- Purpose: seat a drone's battery on a flat deck so that it can be changed by hand.
- Battery: 43 mm wide, 144 long, 33 high, 455 g. A hook-and-loop strap, 16 × 1.2 mm, goes round it and the part, at mid-length.
- Datum: the battery's centre on the deck, y along the battery.
- Deck: M3 threads at x = ±29, y = 0.
- Screw heads stand on the deck under the battery, 7.6 mm across and 2.2 high, at x = −5.3 and 12.7, y = −43, 23 and 65. On the craft's other side, x changes sign.
- Landing load: 3 g, so 13 N.
- Outdoors, dew and spray.
- 4 a year, the same part on both sides.

Thirteen newtons ask for little strength; the screw heads under the battery decide the shape. The floor is 4 mm thick and has six pockets underneath, each 35 × 11 mm and 2.6 mm deep, which clear the 2.2 mm heads. They are laid out symmetrically, so one tray fits both sides and either way round.

Walls 2.5 mm thick rise 3 mm above the floor. They stop the battery from sliding and leave it easy to grasp. It has 1 mm of play in width and in length.

The strap runs in a groove 18 mm wide and 1.5 mm deep across the underside. It therefore lies below the tray without lifting it, and comes up through slots in the walls. Two lugs, 3 mm thick, carry the M3 screws outside the battery.

Pockets, groove and slots on several faces, four times a year, point to printing in PA12, which also insulates the pack from the deck.

The part in CadQuery (millimetres):

```python
"""Battery tray."""

import cadquery as cq

M3_COARSE = 3.6
STRAP_SLOT = 3
STRAP_PLAY = 2
BATTERY_W = 43
BATTERY_L = 144
TRAY_FLOOR, TRAY_H, TRAY_WALL, TRAY_PLAY, TRAY_LUG, TRAY_LUG_T = 4, 7, 2.5, 1, (67, 28), 3
TRAY_SCREWS, BATTERY_STRAP_W, STRAP_GROOVE = 58, 16, 1.5
TRAY_POCKET, TRAY_POCKET_H, TRAY_POCKET_Y, TRAY_POCKET_PITCH = (35, 11), 2.6, 44, 21  # they clear the screw heads on the deck
LOW = (True, True, False)

width, length = BATTERY_W + TRAY_PLAY, BATTERY_L + TRAY_PLAY

body = (
    cq.Workplane("XY")
    .box(width + 2 * TRAY_WALL, length + 2 * TRAY_WALL, TRAY_H, centered=LOW)
    .edges("|Z")
    .fillet(TRAY_WALL)
)
lugs = cq.Workplane("XY").box(*TRAY_LUG, TRAY_LUG_T, centered=LOW).edges("|Z").fillet(5)
bay = cq.Workplane("XY", origin=(0, 0, TRAY_FLOOR)).box(width, length, TRAY_H, centered=LOW)
groove = cq.Workplane("XY").box(
    BATTERY_W + 2 * STRAP_SLOT, BATTERY_STRAP_W + STRAP_PLAY, STRAP_GROOVE, centered=LOW
)
slots = (
    cq.Workplane("XY")
    .rarray(BATTERY_W + STRAP_SLOT, 1, 2, 1)
    .rect(STRAP_SLOT, BATTERY_STRAP_W + STRAP_PLAY)
    .extrude(TRAY_H)
)
pockets = (
    cq.Workplane("XY")
    .pushPoints(
        [
            (0, side * TRAY_POCKET_Y + i * TRAY_POCKET_PITCH)
            for side in (-1, 1)
            for i in (-1, 0, 1)
        ]
    )
    .rect(*TRAY_POCKET)
    .extrude(TRAY_POCKET_H)
    .edges("|Z")
    .fillet(3)
)
screws = (
    cq.Workplane("XY")
    .rarray(TRAY_SCREWS, 1, 2, 1)
    .circle(M3_COARSE / 2)
    .extrude(TRAY_LUG_T)
)

result = body.union(lugs).cut(bay).cut(groove).cut(slots).cut(pockets).cut(screws)
```
